Where a 5 mm round signal cord enters a plastic housing, this part keeps it from kinking, pulling out or twisting; each product has two such places, so 40,000 are needed a year. Taking the cord's axis and the wall's outer face as datum, the wall is 2.5 to 2.75 mm thick and its opening is 8 mm wide, round above the axis and square to 4 mm below it; the housing parts there, so the cord is laid in sideways. Somebody may lift the whole 2.27 kg machine by the cord, a pull of 22 N.

Moulding TPE straight onto the cord fuses it to the jacket, so no clamp is needed. The bond is about 22 mm long: 22 N over π × 5 × 22 mm² is only 0.06 MPa.

The neck is 2.9 mm long and 7.9 mm wide, round above and square below like the opening, so the cord can't turn in the wall. Its lower corners have a 0.5 mm radius. Behind the wall an 11 mm flange, 2 mm thick, takes the pull; in front the tail starts at 12 mm and covers the opening.

The tail is 17 mm long and tapers to 10 mm. Four grooves, 1.2 mm wide, leave a 7.4 mm core and two narrow webs, so that it bends in a curve and doesn't kink the cord at the wall.

The part in build123d (millimetres):

```python
"""Strain relief."""

from functools import cache
from build123d import *

GROMMET_D = 8
CORD_D, RELIEF_L, RELIEF_D, RELIEF_RIBS, RELIEF_WEB, RELIEF_NECK = 5, 17, 12, 5, 1.4, 2.9
NECK_CORNER_R = 0.5  # the strain relief's neck is square below its axis
UP = (Align.CENTER, Align.CENTER, Align.MIN)
DOWN = (Align.CENTER, Align.CENTER, Align.MAX)
CUT = Mode.SUBTRACT


@cache
def make_strain_relief():
    """Moulded onto the cord, whose jacket it fuses with. Its neck is keyed in a wall below z = 0; grooves let the tail bend."""
    neck, neck_r, pitch = RELIEF_NECK, GROMMET_D / 2 - 0.05, RELIEF_L / RELIEF_RIBS
    with BuildPart() as relief:
        Cone(RELIEF_D / 2, RELIEF_D / 2 - 1, RELIEF_L, align=UP)
        with BuildSketch() as key:
            Rectangle(2 * neck_r, neck_r, align=(Align.CENTER, Align.MAX))
            fillet(key.vertices().group_by(Axis.Y)[0], NECK_CORNER_R)
            Circle(neck_r)
        extrude(amount=-neck)
        with Locations((0, 0, -neck)):
            Cylinder(RELIEF_D / 2 - 0.5, 2, align=DOWN)
        with BuildSketch(*(Plane.XY.offset(pitch * k - 0.4) for k in range(1, RELIEF_RIBS))):
            Circle(RELIEF_D)
            Circle(CORD_D / 2 + 1.2, mode=CUT)
            Rectangle(RELIEF_WEB, 3 * RELIEF_D, mode=CUT)
        extrude(amount=1.2, mode=CUT)
        Cylinder(CORD_D / 2, 3 * RELIEF_L, mode=CUT)
    return relief.part


result = make_strain_relief()
```
